This part bolts a 750 W servo motor to its machine and carries the shaft's front bearing. Datum: the mounting face and shaft axis, rearward positive, mm.

- Machine: 80 square flange, spigot 70 h7 × 3 high, four M6 screws on a 90 circle at the corners, tightened from behind.
- Oil seal 25 × 38 × 7, inner face at 4.3.
- Bearing 47 outside, from 9 to 21; its ring must slide. A wave washer (46.6/39.2, 2.6 high) pushes on its front.
- Stator body: face at 18.8, bore 52 × 2.7 deep. Its O-ring needs a flat track from 70.5 to 74.5 diameter.
- Four M4 screws from behind at (−35.5, 21.5) and quarter turns, tips at 11. A 2 mm spring pin at (36.8, 15.5) stands out 2.5.
- Loads: 678 N across the bearing, 8.4 N m torque.
- About 40 W must reach the flange from twelve coil ends behind it, 30° apart.
- 30,000 a year.

Heat and bearing load both end at the flange, so one aluminium piece carries them. At 30,000 a year die casting in A380 pays, and only mating faces are turned.

The flange is 8 mm thick. Behind it, corner reliefs give the M6 heads and key their room. Between bearing hub and outer wall, 24 ribs, 2 mm thick at their rear edges and two facing each coil, lead heat forward. The pockets between them are drafted 2.2° and open rearward, so the die needs no slide there.

The bearing bore is 47.02, so the ring slides. A 2.1 mm web parts washer and seal. The rear pilot is 51.98, for 0.02 of play in the body. An undercut at the spigot's root lets a sharp-edged machine bore seat on the flange. The M4 threads run 10 mm deep, 2.2 past the screw tips, in holes cored nearly to depth.

The model, in CadQuery:

```python
"""Front bracket."""

import math
import cadquery as cq

SIDE = 80
HALF = SIDE / 2
FLAT = 25.5  # half the width of a flat, between two corner channels
CHANNEL_R = 6.5
CHANNEL_DRAFT = 1
EDGE_R = 0.5
FLANGE_T, FLANGE_R = 8, 6
MOUNT_CIRCLE, MOUNT_HOLE = 90, 6.6  # IEC 60072 style servo flange, for M6 screws
SPOT_D, SPOT_DEPTH = 11.5, 0.2  # a flat seat for an ISO 4762 M6 head or an ISO 7092 washer
SPIGOT_D, SPIGOT_H = 70, 3  # h7
UNDERCUT, UNDERCUT_W, UNDERCUT_R = 0.25, 1, 0.25  # at the spigot's root, so that a sharp-edged bore seats
FRAME_START = 18.8
TIE_AT = (-35.5, 21.5)  # the other three follow at quarter turns
TIE_THREAD_DEPTH = 10
TIE_DRILL_DEPTH = 12.5
CHAMFER = 0.5
EDGE_BREAK = 0.3  # round the flange face, and at both mouths of the mounting holes
CAST_STOCK = 0.5
CAST_DRAFT, CORE_DRAFT = 1.1, 2.2
CAST_FILLET = 0.8
POCKET_OUT = 35  # radius of the cored pockets
FRONT_RIBS = 24  # two face each coil's end turns, and lead their heat to the flange
RIB_T = 2
GATE_LAND = (32, 1.4, 0.15)  # what the trimmed gate leaves on the flange's edge: long, wide, high
FRONT_POCKET_FLOOR = 1
LUG_CORE_AT, LUG_CORE_D = (-20.2, 34.6), 5.6
FRONT_BEARING = (25, 47, 12)  # 6005, with C3 clearance for its tight, warm inner ring
SEAL = (25, 38, 7)
SEAL_SEAT = 4.3
WASHER_SEAT = 6.4
FRONT_WEB_BORE = 34
FLOAT_PLAY = 0.02  # the front outer ring slides
PILOT_PLAY, PILOT_LEAD = 0.02, 0.3  # H7/h6
FRONT_PILOT_D, FRONT_PILOT_H = 52, 2.5
CLOCK_AT = (36.8, 15.5)
CLOCK_PROUD = 2.5
SPRING_PIN_D = 2
SPRING_PIN_L = 10
TIE_SCREW = (4, 85, 7, 2.6, 1)


def tan(degrees):
    return math.tan(math.radians(degrees))


def turned(point, degrees):
    c, s = math.cos(math.radians(degrees)), math.sin(math.radians(degrees))
    return point[0] * c - point[1] * s, point[0] * s + point[1] * c


def quarters(point):
    return [turned(point, 90 * k) for k in range(4)]


def ring(tool, count):
    """Copies of a tool, evenly turned about the axis."""
    return cq.Compound.makeCompound([tool.rotate((0, 0, 0), (0, 0, 1), 360 / count * k).val() for k in range(count)])


def rounded_square(side, radius):
    return cq.Sketch().rect(side, side).vertices().fillet(radius)


def channel(flat, radius):
    """One corner channel, which lets a key reach the mounting screw."""
    reach = HALF - FLAT
    lean = reach * tan(CHANNEL_DRAFT)
    corner = (flat + lean, flat + lean)
    return (
        cq.Sketch()
        .polygon([corner, (flat + 2 * reach, flat - lean), (flat + 2 * reach, flat + 2 * reach), (flat - lean, flat + 2 * reach), corner])
        .vertices(cq.selectors.NearestToPointSelector((flat, flat, 0)))
        .fillet(radius)
    )


def pocket(inner):
    """One cored pocket between the bearing hub and the wall, and between two ribs."""
    def corner(r, side):
        return turned((r, 0), side * (180 / FRONT_RIBS - math.degrees(math.asin(RIB_T / 2 / r))))

    outline = (
        cq.Workplane("XY")
        .moveTo(*corner(inner, -1))
        .lineTo(*corner(POCKET_OUT, -1))
        .threePointArc((POCKET_OUT, 0), corner(POCKET_OUT, 1))
        .lineTo(*corner(inner, 1))
        .threePointArc((inner, 0), corner(inner, -1))
        .close()
        .val()
    )
    return cq.Workplane("XY").newObject([outline.fillet2D(2, outline.Vertices())]).toPending()


def rims(body, *places):
    """The round edges at these (diameter, z)."""
    return body.edges("%CIRCLE").filter(
        lambda e: any(abs(2 * e.radius() - d) + abs(e.Center().z - z) < 0.01 for d, z in places)
    )


def cored(outline, mouth, floor):
    """The die's steel for pockets that open at z = mouth: drafted, with round corners at the floor."""
    steel = outline.extrude(mouth - floor, taper=CORE_DRAFT).faces(">Z").edges().fillet(CAST_FILLET)
    return steel.mirror("XY").translate((0, 0, mouth))


FRONT_PARTING = -CAST_STOCK
FRONT_HUB_END = FRAME_START + FRONT_PILOT_H
MOUNT_HOLES = quarters(turned((MOUNT_CIRCLE / 2, 0), 45))
CLOCK_DEPTH = SPRING_PIN_L - CLOCK_PROUD


def front_casting():
    back, hub = FRAME_START + CAST_STOCK, FRONT_HUB_END + CAST_STOCK
    lean = (back - FLANGE_T) * tan(CAST_DRAFT)
    relief = (
        cq.Workplane("XY")
        .placeSketch(channel(FLAT - 0.1, CHANNEL_R + lean))
        .extrude(back - FLANGE_T, taper=CAST_DRAFT)
        .faces(">Z")
        .edges()
        .fillet(CAST_FILLET)
        .mirror("XY")
        .translate((0, 0, back))
    )
    body = (
        cq.Workplane("XY")
        .placeSketch(rounded_square(SIDE, FLANGE_R))
        .extrude(back - FRONT_PARTING, taper=CAST_DRAFT)
        .translate((0, 0, FRONT_PARTING))
        .cut(ring(relief, 4))
    )
    body = body.edges().filter(
        lambda e: abs(e.Center().z - FLANGE_T) < 0.01 and max(abs(e.Center().x), abs(e.Center().y)) > HALF - FLANGE_R / 2
    ).fillet(EDGE_R)

    long, wide, high = GATE_LAND
    gate = cq.Workplane("XY", origin=(-HALF - high, 0, FRONT_PARTING)).box(1, long, wide - FRONT_PARTING, centered=(False, True, False))
    spigot, pilot = SPIGOT_D + 2 * CAST_STOCK, FRONT_PILOT_D + 0.6
    nose = -SPIGOT_H - CAST_STOCK
    body = (
        body.union(gate)
        .union(cq.Workplane("XY", origin=(0, 0, nose)).circle(spigot / 2).extrude(FRONT_PARTING - nose))
        .union(cq.Workplane("XY", origin=(0, 0, back)).circle(pilot / 2).extrude(hub - back))
    )

    lug = cq.Workplane("XY").pushPoints([LUG_CORE_AT]).circle(LUG_CORE_D / 2)
    return (
        body.cut(ring(cored(pocket(pilot / 2 + 0.1), back, FRONT_POCKET_FLOOR), FRONT_RIBS))
        .cut(ring(cored(lug, back, FRONT_POCKET_FLOOR + 3), 4))
    )


SPIGOT_MEAN = SPIGOT_D - 0.015
SPIGOT_ROOT = SPIGOT_MEAN - 2 * UNDERCUT
FRONT_FACE_CUT = [(SPIGOT_MEAN - 2 * PILOT_LEAD, -SPIGOT_H), (SPIGOT_MEAN, PILOT_LEAD - SPIGOT_H), (SPIGOT_MEAN, -UNDERCUT_W), (SPIGOT_ROOT, UNDERCUT / tan(25) - UNDERCUT_W)]
FRONT_BORE_CUT = [(SEAL[1] + 0.6, -SPIGOT_H), (SEAL[1], -SPIGOT_H + 0.8), (SEAL[1], SEAL_SEAT), (FRONT_WEB_BORE, SEAL_SEAT), (FRONT_WEB_BORE, WASHER_SEAT),
                  (FRONT_BEARING[1] + FLOAT_PLAY, WASHER_SEAT), (FRONT_BEARING[1] + FLOAT_PLAY, FRONT_HUB_END - CHAMFER), (FRONT_BEARING[1] + 2 * CHAMFER, FRONT_HUB_END)]
FRONT_BACK_CUT = [(FRONT_PILOT_D - PILOT_PLAY - 2 * PILOT_LEAD, FRONT_HUB_END), (FRONT_PILOT_D - PILOT_PLAY, FRONT_HUB_END - PILOT_LEAD), (FRONT_PILOT_D - PILOT_PLAY, FRAME_START)]

section = [*FRONT_FACE_CUT, (SPIGOT_ROOT, 0), (2 * SIDE, 0), (2 * SIDE, FRAME_START), *FRONT_BACK_CUT[::-1], *FRONT_BORE_CUT[::-1]]
turning = cq.Workplane("XZ").polyline([(d / 2, z) for d, z in section]).close().revolve(360, (0, 0, 0), (0, 1, 0))
turning = rims(turning, (SPIGOT_ROOT, 0)).fillet(UNDERCUT_R)

rim = cq.Workplane("XY").box(2 * SIDE, 2 * SIDE, 2 * EDGE_BREAK, centered=(True, True, False)).cut(
    cq.Workplane("XY")
    .placeSketch(rounded_square(SIDE + 2 * EDGE_BREAK, FLANGE_R + EDGE_BREAK))
    .extrude(2 * EDGE_BREAK, taper=45)
    .mirror("XY")
    .translate((0, 0, 2 * EDGE_BREAK))
)

# the spot facer also clears the channel's floor fillet above the seat
spots = (
    cq.Workplane("XY", origin=(0, 0, FLANGE_T - SPOT_DEPTH))
    .pushPoints(MOUNT_HOLES)
    .circle(SPOT_D / 2)
    .extrude(FLANGE_T + SPOT_DEPTH)
)

p = (
    front_casting()
    .intersect(turning)
    .cut(rim)
    .cut(spots)
    .copyWorkplane(cq.Workplane("XY", origin=(0, 0, FLANGE_T)))
    .pushPoints(MOUNT_HOLES)
    .hole(MOUNT_HOLE)
)
p = rims(p, (MOUNT_HOLE, 0), (MOUNT_HOLE, FLANGE_T - SPOT_DEPTH)).chamfer(EDGE_BREAK)

result = (
    p.copyWorkplane(cq.Workplane("XY", origin=(0, 0, FRAME_START)))
    .pushPoints(quarters(TIE_AT))
    .hole(TIE_SCREW[0], TIE_THREAD_DEPTH)
    .pushPoints(quarters(TIE_AT))
    .hole(3.3, TIE_DRILL_DEPTH)
    .pushPoints([CLOCK_AT])
    .hole(SPRING_PIN_D, CLOCK_DEPTH)
)
```
